This is the backbone of a dosing head that rises and falls with a motor-driven pipette, whose axis lies 19 mm in front of it. From its lower end and middle line: a slide 70 mm wide lies against its back from 80 to 235 mm, with M5 threads at ±28 mm, 95 and 200 mm up, and 6 mm dowels at (-28, 109) and (28, 186). In front, a base 82 mm wide and 66 mm high brings M5 screws at (-29, 8), (15, 8) and (15, 44) and dowels at (-31, 56) and (31, 10). Three shelves with M4 threads at ±32 mm stand at 124, 226 and 502 mm. Between the upper two, M3 screws hold a strip at (-9, 288), (-9, 335) and (-9, 445), and M4 screws hold a switch at (-29, 268) and two clips at (-21.5, 330) and (-21.5, 445). The plunger works at 40 N and peaks at 280 N. Fifteen a year.

Everything that must line up with the pipette hangs on this one piece, so its holes matter more than its strength. An 8 mm aluminium plate, 82 x 507 mm, is milled with all four dowel holes reamed in one set-up. They are 6.03 mm, so the plate slips over its dowels and returns to the same place after service.

The peak push acts 23 mm from the plate's middle: 280 x 23 = 6.4 N m, or about 8.5 MPa across the row of slide screws. At the working 40 N the plate tilts by only 0.2 mrad between base and first shelf.

The lower two shelves' screws lie behind the slide, so the shelf holes are countersunk from the back and leave that face flat. The base's screws come from the front and find M5 threads in the plate. The small fittings get threads too.

CAD program (build123d, mm):

```python
"""Head plate. Its origin lies on the pipette's axis, level with the plate's lower end; seen from the front, x runs to the right, y to the back and z up.
Heights above 1000 in the list below are counted from the floor, and the plate's lower end is at 1460."""

from functools import partial
from build123d import *

DOWEL_D = 6
TIP_Y = 330
HEAD_W = 82
HEAD_Y1 = 357
HEAD_T = 8
HEAD_Z0 = 1460
HEAD_Z1 = 1967
HEAD_BACK = HEAD_Y1 - HEAD_T - TIP_Y
MOTOR_SHELF, ROD_SHELF, TOP_SHELF = (1577, 14), (1681, 10), (1957, 10)  # underside, thickness
SHELF_SCREW_X = (-32, 32)
BASE_BOLTS, BASE_DOWELS = [(-29, 8), (15, 8), (15, 44)], [(-31, 56), (31, 10)]
HEAD_BOLTS, HEAD_DOWELS = [(u, v) for u in (-28, 28) for v in (1555, 1660)], [(-28, 1569), (28, 1646)]
CROSSHEAD_Z = sum(ROD_SHELF)
STRIP_X = -9
STRIP_SCREW_Z = (1748, 1795, 1905)
CLIP_X = -21.5
CLIP_Z = (1790, 1905)
THREAD = {3: (0.5, 3.4, 5.5, 2.5), 4: (0.7, 4.5, 7, 3), 5: (0.8, 5.5, 8.5, 4), 6: (1, 6.6, 10, 5), 8: (1.25, 9, 13, 6)}
LEAD_IN = 0.5
UNDER = 0.03
WAYS = {"+X": (1, 0, 0), "-X": (-1, 0, 0), "+Y": (0, 1, 0), "-Y": (0, -1, 0), "+Z": (0, 0, 1), "-Z": (0, 0, -1)}
DOWN = (Align.CENTER, Align.CENTER, Align.MAX)
CUT = Mode.SUBTRACT


def at(x=0, y=0, z=0, up="+Z", along=None):
    """A place whose z axis points the way up, and whose x axis the way along."""
    return Plane((x, y, z), WAYS[along or ("+Y" if up[1] == "X" else "+X")], WAYS[up]).location


def slab(x0, x1, y0, y1, z0, z1, mode=Mode.ADD):
    with Locations(((x0 + x1) / 2, (y0 + y1) / 2, (z0 + z1) / 2)):
        Box(abs(x1 - x0), abs(y1 - y0), abs(z1 - z0), mode=mode)


def drill(places, d, depth):
    with Locations(*places):
        Cylinder(d / 2, depth, align=DOWN, mode=CUT)


def sink(places, d, mouth):
    """A 90 degree cone that opens a hole to its mouth."""
    with Locations(*places):
        Cone(d / 2, mouth / 2, (mouth - d) / 2, align=DOWN, mode=CUT)


def seat(places, d, depth):
    """A bore for a bearing, pin or spigot, with its lead-in."""
    drill(places, d, depth)
    sink(places, d, d + 2 * LEAD_IN)


def clear(places, m, depth):
    drill(places, THREAD[m][1], depth)


def countersink(places, m, depth):
    clear(places, m, depth)
    sink(places, THREAD[m][1], 2.24 * m + 0.1)


SHELVES = (MOTOR_SHELF, ROD_SHELF, TOP_SHELF)
P_SWITCH_AT = (-29, CROSSHEAD_Z + 12)

front, back = partial(at, y=HEAD_BACK, up="-Y"), partial(at, y=HEAD_BACK + HEAD_T, up="+Y")
with BuildPart() as plate:
    slab(-HEAD_W / 2, HEAD_W / 2, HEAD_BACK, HEAD_BACK + HEAD_T, 0, HEAD_Z1 - HEAD_Z0)
    drill([front(u, z=z) for u, z in BASE_BOLTS], 5, HEAD_T)
    clear([front(u, z=z - HEAD_Z0) for u, z in HEAD_BOLTS], 5, HEAD_T)
    countersink([back(u, z=z + t / 2 - HEAD_Z0) for u in SHELF_SCREW_X for z, t in SHELVES], 4, HEAD_T)
    drill([front(STRIP_X, z=z - HEAD_Z0) for z in STRIP_SCREW_Z], 3, HEAD_T)
    drill([front(P_SWITCH_AT[0], z=P_SWITCH_AT[1] + 25 - HEAD_Z0)] + [front(CLIP_X, z=z - HEAD_Z0) for z in CLIP_Z], 4, HEAD_T)
    seat([front(u, z=z) for u, z in BASE_DOWELS] + [back(u, z=z - HEAD_Z0) for u, z in HEAD_DOWELS], DOWEL_D + UNDER, HEAD_T)

result = plate.part
```
